Beside the beaker of a laboratory stirrer are three keys and a row of five speed lamps. One skin covers them all. Coordinates are in mm from the middle of its front edge, y up the slope.
- Recess: 35.9 x 41.9 mm, 0.35 mm deep.
- Under it lies a 30 x 34 mm board, flush with the recess's floor and centred on (0, 21). Its pocket is 30.8 mm wide at the top.
- Dome switches, 0.6 mm high with 0.2 mm of travel, stand on the board at (-0.5, 21), (9.5, 33) and (9.5, 9).
- The lamps stand on the same board at x = -12.5, from y = 8 to y = 34 in steps of 6.5. Their light has to be seen from above.
- Gloved fingers must find each key without pressing its neighbour.
- Sample will be spilled here and wiped off with 70% ethanol.
- 3,000 stirrers a year, one skin each.

Switches and lamps both stand up from the board, while the skin has to lie flat and be bonded round them. So I form a hollow pillow over each one in 0.28 mm PET sheet, then trim the outline.

The pillows are 0.65 mm high inside. Over the 0.6 mm switches that leaves 0.05 mm of free play, little beside their 0.2 mm stroke. The key pillows are 11.5 mm across and at least 4 mm apart, to keep a gloved finger off the neighbouring key. The lamps get pillows of their own, 4 mm across, which give them room and mark each step of speed to the eye.

The skin has no opening; the lamps shine through it. It reaches 2.3 mm past the board's pocket at the sides and more at front and rear. That bonded border keeps spills out, so it must be stuck down without gaps.

The part in build123d (millimetres):

```python
"""Stirrer foil."""

from build123d import *

FOIL_T = 0.28
EMBOSS = 0.65
FOIL_R = 1.5
NECK_W = 3.5
STIRRER_FOIL = (35.5, 41.5)
STIRRER_KEYS = {"stir": (-0.5, 21, 11.5), "faster": (9.5, 33, 11.5), "slower": (9.5, 9, 11.5)}
LAMPS = {f"lamp{k + 1}": (-12.5, 8 + 6.5 * k, 4) for k in range(5)}  # each under a small pillow of its own


def flat(size, thickness, radius, holes=(), middle=(0, 0)):
    """A plate with round holes (x, y, d)."""
    with BuildPart() as plate:
        with BuildSketch():
            with Locations(middle):
                RectangleRounded(*size, radius)
            for x, y, d in holes:
                with Locations((x, y)):
                    Circle(d / 2, mode=Mode.SUBTRACT)
        extrude(amount=thickness)
    return plate.part


def pillows(keys, necks, base):
    """The embossed keys of a foil, standing on z = base."""
    lines = [Edge.make_line(keys[a][:2], keys[b][:2]) for a, b in necks]
    with BuildPart() as raised:
        with BuildSketch(Plane.XY.offset(base)) as outline:
            for x, y, d in keys.values():
                with Locations((x, y)):
                    Circle(d / 2)
            for line in lines:
                SlotArc(line, NECK_W)
            if lines:
                fillet([v for v in outline.vertices() if any(line.distance_to(v) < NECK_W for line in lines)], 2)
        extrude(amount=EMBOSS, taper=35)
    return raised.part


size = STIRRER_FOIL
keys = STIRRER_KEYS | LAMPS
necks = ()

with BuildPart() as sheet:
    add(flat(size, FOIL_T, FOIL_R, middle=(0, size[1] / 2)))
    add(pillows(keys, necks, FOIL_T))
    add(pillows(keys, necks, 0), mode=Mode.SUBTRACT)

result = sheet.part
```
